A spacer on a reader's front frame carries the foam seal, 5 mm wide, on which a steel shutter closes, 14 mm in front of the frame. With y leftward from the instrument's centre and z from the bench, it surrounds a window 182 x 113 mm centred at y -48.5, z 219, and must pass two 8 mm shutter rods at y -48 and -118, z 153; it holds two magnetic catches, 4 mm high with M3 studs and 15 N each, at y -83 and 0, z 151, which stop the shutter, and an M6 sensor at y 22, z 151. The frame has 3.4 mm holes at (-100, 151), (-22, 151), (48.5, 268) and (-128, 279.5), the bezel leaves y -146.4 to 68 and z 140 to 284.2, less a 15 mm washer at (62, 187) and a 7 mm screw head at (-112, 138) on the frame's front, and 600 are needed yearly.

The catches set the thickness: the shutter stands 14 mm off the frame, they take 4 mm, and 10 mm remains. The seal beside them then works in the same 4 mm gap.

A flat ring 10 mm thick is laser-cut from aluminium 6061 plate, then drilled and tapped in a jig, so that catches, sensor and rod holes keep their places. Black anodising cuts stray reflections at the window.

The outline is 199.5 x 140 mm. Beside the window it is only 6 mm wide on the right, where the bezel is close, and that still carries the 5 mm foam. Below the window it is 19.5 mm wide, as rods, catches and sensor all pass there.

The rods run through 9 mm holes with 0.5 mm all round, so they never rub here. Four M3 threads take the screws from behind the frame; the catches pull with only 2 x 15 = 30 N.

The part in FreeCAD (millimetres):

```python
"""Collar."""

import FreeCAD as App
import Part
from FreeCAD import Vector

FRAME_X = -22
DRAWER_EDGES = (-138, 41)
WINDOW, WINDOW_SIZE = (sum(DRAWER_EDGES) / 2, 219), (182, 113)
SHUTTER_RODS, SHUTTER_Z = (-48, -118), 153
COLLAR = 10
COLLAR_EDGES = (-145.5, 54, 143, 283)
SILL_Z = 151
CATCHES_Y = (-83, 0)
SENSOR = (22, SILL_Z)
COLLAR_SCREWS = ((-100, SILL_Z), (-22, SILL_Z), (48.5, 268), (-128, 279.5))  # M3


def block(x0, x1, y0, y1, z0, z1):
    return Part.makeBox(x1 - x0, y1 - y0, z1 - z0, Vector(x0, y0, z0))


def bore(d, places):
    """Cutters through the collar, along x, at these y and z."""
    return [Part.makeCylinder(d / 2, COLLAR, Vector(FRAME_X - COLLAR, y, z), Vector(1, 0, 0)) for y, z in places]


# brings the window's seal out to the shutter
collar = block(FRAME_X - COLLAR, FRAME_X, *COLLAR_EDGES)

(y, z), (width, height) = WINDOW, WINDOW_SIZE
window = block(FRAME_X - COLLAR, FRAME_X, y - width / 2, y + width / 2, z - height / 2, z + height / 2)
window = window.makeFillet(1, [e for e in window.Edges if e.BoundBox.XLength > COLLAR / 2])

holes = bore(9, [(y, SHUTTER_Z) for y in SHUTTER_RODS])
holes += bore(3, [(y, SILL_Z) for y in CATCHES_Y])
holes += bore(6, [SENSOR])
holes += bore(3, COLLAR_SCREWS)

result = collar.cut([window] + holes)
Part.show(result)
```
